This part ties the 4 mm plastic top plate of a test-tube rack to the rack's central column. Take the plate's underside as zero. The column ends at −4 mm with a 16 mm shoulder, and an M6 stud goes on upward from it. A knob with a 17 mm skirt screws onto the stud and bears down at +11 mm. The plate has a 19.3 mm hole in the middle and three 3.4 mm holes at 13.5 mm radius, 120° apart, for M3 × 8 pan-head screws from above, with 5.6 mm heads. A user may lift the full rack, 28 N, by the plate, and the parts get splashed. One per rack, 300 a year.

Knob and column fix the length at 15 mm, and the collar is squeezed between them, so a plain 6.6 mm hole over the M6 stud is enough. I turn it from brass bar and chrome it against splashes.

Under the plate it has a 34 mm flange, 4 mm thick. This supports the plastic from below and carries three M3 threads through its full thickness; the 8 mm screws pass the 4 mm plate and fill them. Outside the threads 2 mm of brass remains. When the rack is lifted by the plate, the plate pulls up on the screw heads and not on the flange. The three heads bear on 47 mm² round their 3.4 mm holes, so 28 N shared among them presses the plastic with only 0.6 N/mm².

Above the flange a 19 mm neck goes up through the plate's hole with 0.15 mm of play a side, and centres it. It carries on 7 mm above the plate to meet the knob. At 19 mm it is wider than the knob's skirt, yet clears the screw heads by 1.2 mm. The end edges are chamfered 0.5 mm.

The model, in CadQuery:

```python
"""Stem collar. The top plate lies on z = 0."""

import math
import cadquery as cq

CLEAR = {3: 3.4, 4: 4.5, 6: 6.6}
LEAD_IN = 0.5
RACK_T = 4
STEM_COLLAR = (19, 7)
STEM_FLANGE = (34, 4)  # under the top plate
STEM_SCREW_R = 13.5
STEM_SCREW_ANGLE = 84


def polar(radius, angle):
    return radius * math.cos(math.radians(angle)), radius * math.sin(math.radians(angle))


STEM_SCREWS = [polar(STEM_SCREW_R, STEM_SCREW_ANGLE + angle) for angle in (0, 120, 240)]


flange = cq.Workplane("XY").circle(STEM_FLANGE[0] / 2).extrude(-STEM_FLANGE[1])

collar = (
    cq.Workplane("XY")
    .circle(STEM_COLLAR[0] / 2)
    .extrude(RACK_T + STEM_COLLAR[1])
    .union(flange)
    .faces("<Z or >Z")
    .edges()
    .chamfer(LEAD_IN)
    .faces(">Z")
    .workplane(origin=(0, 0, 0))
    .hole(CLEAR[6])
    .pushPoints(STEM_SCREWS)
    .hole(3)
)

result = collar
```
